Please design the pin on which a drive wheel's suspension fork swings, in an indoor serving robot.

The fork's two cheeks are 5 mm steel with their inner faces 60 mm apart, and each has an 8.4 mm hole on the pivot axis. The pin turns with the fork. Between the cheeks it runs in two oil-filled bronze bushes of 16 mm bore, each 22 mm long, whose outer ends lie 0.35 mm inside the cheeks.

The wheel stands to one side, so the fork twists the pin across its length with up to 33 N m, load and braking together. The swing is 5° each way, many times a minute on tiled floors. The fork must be stiff once closed, and it must come apart with hand tools. Two go in each robot, 120 a year.

A plain bolt through the fork would pinch the cheeks on to the bushes. This pin is a spacer as well: exactly 60 mm long, with an M8 thread in each end, so that screws pull both cheeks hard against its faces and the bushes keep their play.

It is turned from C45 steel and blackened. The whole running length is cut in one chucking, so it is straight from bush to bush. At 15.96 mm it has 0.04 mm of nominal clearance in the 16 mm bores.

The threads are 16 mm deep, two diameters. They reach under the bushes, so the section there is hollow. The twist puts 33 N m / 60 mm = 550 N on each end, 11.35 mm from the bush's middle. That is 6.2 N m on 374 mm³, or 17 MPa. Half-millimetre chamfers lead the pin into the bushes.

The part in CadQuery (millimetres):

```python
"""Pivot pin."""

import cadquery as cq

PITCH = {3: 0.5, 4: 0.7, 5: 0.8, 6: 1, 8: 1.25}
PIVOT_LENGTH = 60
PIVOT_D = 16
PIVOT_THREAD = 16


def tapped(body, face, d, depth):
    """A blind tapped hole, drilled three pitches deeper than its thread."""
    return (
        body.faces(face)
        .workplane(origin=(0, 0, 0))
        .cboreHole(d - PITCH[d], d, depth, depth + 3 * PITCH[d])
    )


def make_pivot_pin():
    d = PIVOT_D - 0.04
    pin = (
        cq.Workplane("XY")
        .circle(d / 2)
        .extrude(PIVOT_LENGTH)
        .faces("<Z or >Z")
        .edges()
        .chamfer(0.5)
    )
    pin = tapped(pin, ">Z", 8, PIVOT_THREAD)
    pin = tapped(pin, "<Z", 8, PIVOT_THREAD)
    return pin


result = make_pivot_pin()
```
